- Anchors one end of two hold-down straps over four 13 kg batteries, low in the sealed tub of an amphibious robot. There is one rail on each side.
- Datum: the tub's centreline and the top of its 3 mm aluminium floor.
- The strap feet are 3 mm thick and 40 wide, and their undersides lie 25 above the floor. Their 9 mm holes are 228 from the centreline and 94 apart fore and aft.
- The straps' upright legs reach out to 205.5; the tub wall stands at 354. Bulkheads leave 341 fore and aft.
- The floor has water under it and must not be pierced.
- Load: when the robot drops off a kerb, allow the pack's whole weight upward: 510 N, or 128 N at each of four strap ends.
- 120 a year.

The straps need threads 25 mm above a floor that cannot be drilled. A length of 40 × 25 mm 6061 flat bar gives that height without machining: it is sawn to 200 mm, drilled and tapped, then welded to the floor.

Two M8 threads, 94 apart, run right through the bar, which is simpler than blind ones. An M8 × 20 screw passes the 3 mm foot and holds by 17 mm. Its tip stays 8 mm above the floor.

One bar serves both straps, so their spacing is set by drilling and not by placing two loose blocks for welding. At 200 mm it runs 33 mm past each strap, which leaves room for weld beside the feet. The load of 128 N a screw is small for M8; the size suits handling inside the tub.

The model, in CadQuery:

```python
"""Battery rail. x runs fore and aft; the origin is the middle of the underside, which lies on the tub's floor, 228 from the centreline."""

import cadquery as cq

BEAM = (40, 25)
STRAPS_Y = (-190, -284)
RAIL_LONG = 200

holes = [y - sum(STRAPS_Y) / 2 for y in STRAPS_Y]
d = 8

result = (
    cq.Workplane("XY")
    .box(RAIL_LONG, BEAM[0], BEAM[1], centered=(True, True, False))
    .faces(">Z")
    .workplane()
    .pushPoints([(x, 0) for x in holes])
    .hole(d)
)
```
